This shaft takes the drive from a worm gear motor to a robot's wheel and carries the wheel, so that the gearbox bears no weight. Measure outward from the gearbox's face. The motor shaft is 8 mm across, 15 long, with a flat on its outer 12 mm that leaves 7 mm. A fixed housing surrounds it with a 19 mm bore from 4.3 mm outward, which narrows to 13 mm nearer the gearbox; a 5 mm radial hole at 10 mm gives a key access. Two 608 bearings (8 mm bore) fill 18.5 to 32.5 mm. The wheel's hub runs from 32.5 to 43.5 mm; its socket is round, 8.1 mm across, for the first 1 mm, then a 6.6 mm square with corners rounded to 8.1 mm. An M4 screw and washer hold the hub from outside. Torque is 1.0 N m running and 2.5 N m at peak, at 60 rpm. The tyre's middle, at 28.5 mm, carries up to 290 N. Dry indoor use; 3,000 a year.

Everything is round about one line except the wheel's drive, so this is a bar-turned part with a milled square. I choose 11SMnPb30, which turns cleanly, and blacken it.

The inner end is the coupling: 16 mm outside, which leaves 1.5 mm all round in the housing, with an 8 mm bore 11.5 deep. It starts 4.5 mm from the gearbox, so 10.5 mm of motor shaft enters it. An M4 set screw sits 5.5 mm along, in line with the access hole, and bears on the flat.

An 11.5 mm shoulder stops the bearings' inner rings, followed by an 8 mm journal. The end is milled to a 6.5 mm square over 10 mm. It stops 0.5 mm inside the hub's face, so the washer clamps the hub and not the shaft. As a 6.5 mm tube round the M4 thread, the square sees 54 MPa of shear at 2.5 N m and 57 MPa in bending (290 N × 4.5 mm), both low.

CAD program (build123d, mm):

```python
"""Axle. Its origin is on the coupling's face, 4.5 mm out from the gearbox's face, and z points outward.
WHEEL_X, BEARING_X, AXLE_START, AXLE_END, GRUB_X and FLAT_X count from the robot's middle, where the gearbox's face is at 114.5."""

import math
from build123d import *

WHEEL_X = 143
HUB_IN = 4
AXLE_D, AXLE_SQUARE, AXLE_START, AXLE_END, COUPLING_D, COUPLING_L, COUPLING_BORE, AXLE_COLLAR, GRUB_X = 8, 6.5, 119, 157.5, 16, 12.5, 11.5, 11.5, 124.5
AXLE_THREAD, FLAT_X = 10, WHEEL_X + HUB_IN + 0.5
B608 = (8, 22, 7)
MOTOR_SHAFT = 8
Y = Vector(0, 1, 0)
Z = Vector(0, 0, 1)


def tan(angle):
    return math.tan(math.radians(angle))


def rod(at, way, d, length, draft=0.0):
    plane = Plane(at, z_dir=way)
    return Solid.make_cone(d / 2, d / 2 + length * tan(draft), length, plane) if draft else Solid.make_cylinder(d / 2, length, plane)


def turned(points):
    """A solid of revolution about z from (radius, z) corners."""
    return Solid.revolve(Face(Wire.make_polygon([(r, 0, z) for r, z in points])), 360, Axis.Z)


BEARING_X = [WHEEL_X + HUB_IN - k * B608[2] for k in (2, 1)]


def axle_profile():
    """Radius and length from the coupling's face."""
    collar, end = BEARING_X[0] - AXLE_START, AXLE_END - AXLE_START
    return [(COUPLING_D / 2 - 0.5, 0), (COUPLING_D / 2, 0.5), (COUPLING_D / 2, COUPLING_L - 0.5), (COUPLING_D / 2 - 0.5, COUPLING_L), (AXLE_COLLAR / 2, COUPLING_L), (AXLE_COLLAR / 2, collar), (AXLE_D / 2, collar), (AXLE_D / 2, end - 0.5), (AXLE_D / 2 - 0.5, end)]


def blind(at, way, d, depth):
    """A drilled hole with its point."""
    return Plane(at, z_dir=way) * turned([(0, 0), (d / 2, 0), (d / 2, depth), (0, depth + d / 2 / tan(59))])


end = AXLE_END - AXLE_START
with BuildPart() as axle:
    add(turned([(0, 0), *axle_profile(), (0, end)]))
    add([blind((0, 0, 0), Z, MOTOR_SHAFT, COUPLING_BORE), rod((0, 0, 0.4), -Z, MOTOR_SHAFT, 0.5, 45)], mode=Mode.SUBTRACT)  # for the gear motor's 8 mm D shaft
    add([blind((0, 0, end), -Z, 3.3, AXLE_THREAD + 3), rod((0, 0, end), -Z, 4, AXLE_THREAD), rod((0, 0, GRUB_X - AXLE_START), Y, 4, COUPLING_D)], mode=Mode.SUBTRACT)
    with Locations((0, 0, FLAT_X - AXLE_START)), PolarLocations(AXLE_SQUARE / 2, 4):  # the square that drives the wheel
        Box(2, AXLE_D, 12, align=(Align.MIN, Align.CENTER, Align.MIN), mode=Mode.SUBTRACT)

result = axle.part
```
